At shoulder and elbow of a small robot arm this part joins a servo to the next link. Measured from the pitch axis and the servo's middle, a driven horn and a free idler face outward at 19 mm on either side, each with M2 threads at 45° steps on a 16 mm circle. The horn has an 8 mm boss. The link's flange, 30 × 20 mm, lies 28 mm from the axis, with four M2.5 screws on 24 × 12 mm and two 2.15 mm dowels at 45° and 225° on a 16 mm circle. The servo's case reaches 11.25 mm toward the link, 14.25 mm to each side and 35.25 mm away from it, and swings up to 117° from straight. Only the horn gives torque, 2.9 N·m for a few seconds and 4.1 in a stall, which the part must bear. The part must slip on with the servo in place; for that the idler can be pushed 0.3 mm inward, and its screws then draw it out to the leg. 4,000 a year.

The part has to reach round the servo, so it is a U, 38 mm inside, cut and formed from 2 mm steel sheet, S355MC with 355 MPa yield, then zinc-plated black. The hole sizes hold after plating, as the dowels have only 0.05 mm to spare. Its legs are 22 mm wide and end just past the axis in an open fork of 8.4 mm, which slides straight over the horn's boss. Five screws on the remaining half circle hold each leg.

The torque enters by one leg and twists the back. A lip along each long edge stiffens it. The lips fold by 68°, not 90°: at 117° of swing they clear the servo's side by about 0.25 mm, and square lips of that length would strike it.

Round reliefs part the lips from the legs and leave a neck 20 mm wide. With no help from the idler's leg it sees 3.2 × 2,900 / (20 × 2²) = 116 MPa of shear in a lift and 164 in a stall. The steel bears 0.577 × 355 = 205, so the horn's leg alone carries a stall. Aluminium 5052-H32 of the same thickness would yield at about 111, and a stall would overload it by 48%; the idler's leg turns freely and can't be counted on for the third that it would then have to take. In steel the bracket weighs 33 g, 22 more than in aluminium. At the elbow, 0.15 m from the shoulder's axis, that adds 0.03 N·m to the shoulder's lift, about 1%. The idler's leg also has a small window.

CAD program (CadQuery, mm):

```python
"""Hinge bracket."""

import math
import cadquery as cq

M2_CLEAR = 2.2
M25_CLEAR = 2.7
SERVO_H = 34
HORN_FACE = 19
HORN_CIRCLE = 16
BOSS_D = 8
HORN_HOLES = [(HORN_CIRCLE / 2 * math.cos(a * math.pi / 4), HORN_CIRCLE / 2 * math.sin(a * math.pi / 4)) for a in range(8)]
LEG_HOLES = HORN_HOLES[:5]
LINK_PIPS = HORN_HOLES[1::4]
PILOT_D = BOSS_D + 0.2
HINGE_T, HINGE_R, HINGE_BACK, LEG_W, FORK_D = 2, 2, 28, 22, BOSS_D + 0.4  # steel S355MC: in a stall, 5052-H32 would yield at the neck between the reliefs
LIP_START, LIP_STRAIGHT = 10, 2
LIP_L, LIP_ANGLE, RELIEF_R = 30, 68, 1  # a round relief parts each lip from the legs, and the lips flare to clear the servo at the end of the range
LEG_WINDOW_W = 5.4
LEG_WINDOW = (12, 21)
LINK_HOLES = [(sx * 12, sy * 6) for sx in (-1, 1) for sy in (-1, 1)]


def channel(plane, inside, back, end, thickness, radius):
    """The section of a bent U: the outside of its back lies at back, and its legs run to end."""
    outside, outer_radius = inside + thickness, radius + thickness
    return (
        cq.Workplane(plane)
        .moveTo(-outside, end)
        .lineTo(-outside, back - outer_radius)
        .tangentArcPoint((outer_radius, outer_radius))
        .lineTo(outside - outer_radius, back)
        .tangentArcPoint((outer_radius, -outer_radius))
        .lineTo(outside, end)
        .lineTo(inside, end)
        .lineTo(inside, back - outer_radius)
        .tangentArcPoint((-radius, radius))
        .lineTo(radius - inside, back - thickness)
        .tangentArcPoint((-radius, -radius))
        .lineTo(-inside, end)
        .close()
    )


def hinge_leg(plane):
    """A leg whose fork slides over the horn's boss."""
    tip_y, tip_r = (LEG_W + FORK_D) / 4, (LEG_W - FORK_D) / 4
    return (
        cq.Workplane(plane)
        .moveTo(LEG_W / 2, 0)
        .lineTo(LEG_W / 2, HINGE_BACK)
        .lineTo(-LEG_W / 2, HINGE_BACK)
        .lineTo(-LEG_W / 2, 0)
        .threePointArc((-tip_y, -tip_r), (-FORK_D / 2, 0))
        .threePointArc((0, FORK_D / 2), (FORK_D / 2, 0))
        .threePointArc((tip_y, -tip_r), (LEG_W / 2, 0))
        .close()
    )


def fold(radius, angle, straight=0):
    """A point of the lip's section, at an angle round the bend and a distance straight on from there."""
    a = math.radians(angle)
    return (
        LIP_START + radius * math.sin(a) + straight * math.cos(a),
        HINGE_BACK - HINGE_T - HINGE_R + radius * math.cos(a) - straight * math.sin(a),
    )


lip_end = LIP_L / 2 + RELIEF_R
bracket = (
    channel("XZ", HORN_FACE, HINGE_BACK, -LEG_W, HINGE_T, HINGE_R)
    .extrude(LEG_W / 2, both=True)
    .intersect(hinge_leg("YZ").extrude(SERVO_H, both=True))
    .cut(cq.Workplane("YZ").pushPoints(LEG_HOLES).circle(M2_CLEAR / 2).extrude(SERVO_H, both=True))
)

# The idler's leg has a window; the horn's leg, which takes the torque, is plain
leg_window = (
    cq.Workplane("YZ")
    .center(0, sum(LEG_WINDOW) / 2)
    .rect(LEG_WINDOW_W, LEG_WINDOW[1] - LEG_WINDOW[0])
    .extrude(-SERVO_H)
    .edges("|X")
    .fillet(1)
)
bracket = bracket.cut(leg_window)

# A stiffening lip is folded down from each long edge of the back
bracket = bracket.cut(
    cq.Workplane("XY")
    .rarray(1, LIP_START + LEG_W, 1, 2)
    .rect(2 * lip_end, LEG_W - LIP_START)
    .extrude(HINGE_BACK)
)
outer_r = HINGE_R + HINGE_T
lip = (
    cq.Workplane("YZ")
    .moveTo(*fold(outer_r, 0))
    .threePointArc(fold(outer_r, LIP_ANGLE / 2), fold(outer_r, LIP_ANGLE))
    .lineTo(*fold(outer_r, LIP_ANGLE, LIP_STRAIGHT))
    .lineTo(*fold(HINGE_R, LIP_ANGLE, LIP_STRAIGHT))
    .lineTo(*fold(HINGE_R, LIP_ANGLE))
    .threePointArc(fold(HINGE_R, LIP_ANGLE / 2), fold(HINGE_R, 0))
    .close()
    .extrude(lip_end, both=True)
)
bracket = bracket.union(lip).union(lip.mirror("XZ"))

lip_reliefs = (
    cq.Workplane("XY")
    .rarray(LIP_L + 2 * RELIEF_R, 2 * LIP_START + LEG_W, 2, 2)
    .slot2D(LEG_W, 2 * RELIEF_R, 90)
    .extrude(HINGE_BACK)
)
bracket = bracket.cut(lip_reliefs)

back = cq.Workplane("XY", origin=(0, 0, HINGE_BACK))
result = (
    bracket
    .cut(back.circle(PILOT_D / 2).extrude(-HINGE_T))
    .cut(back.pushPoints(LINK_HOLES).circle(M25_CLEAR / 2).extrude(-HINGE_T))
    .cut(back.pushPoints(LINK_PIPS).circle(M2_CLEAR / 2).extrude(-HINGE_T))
)
```
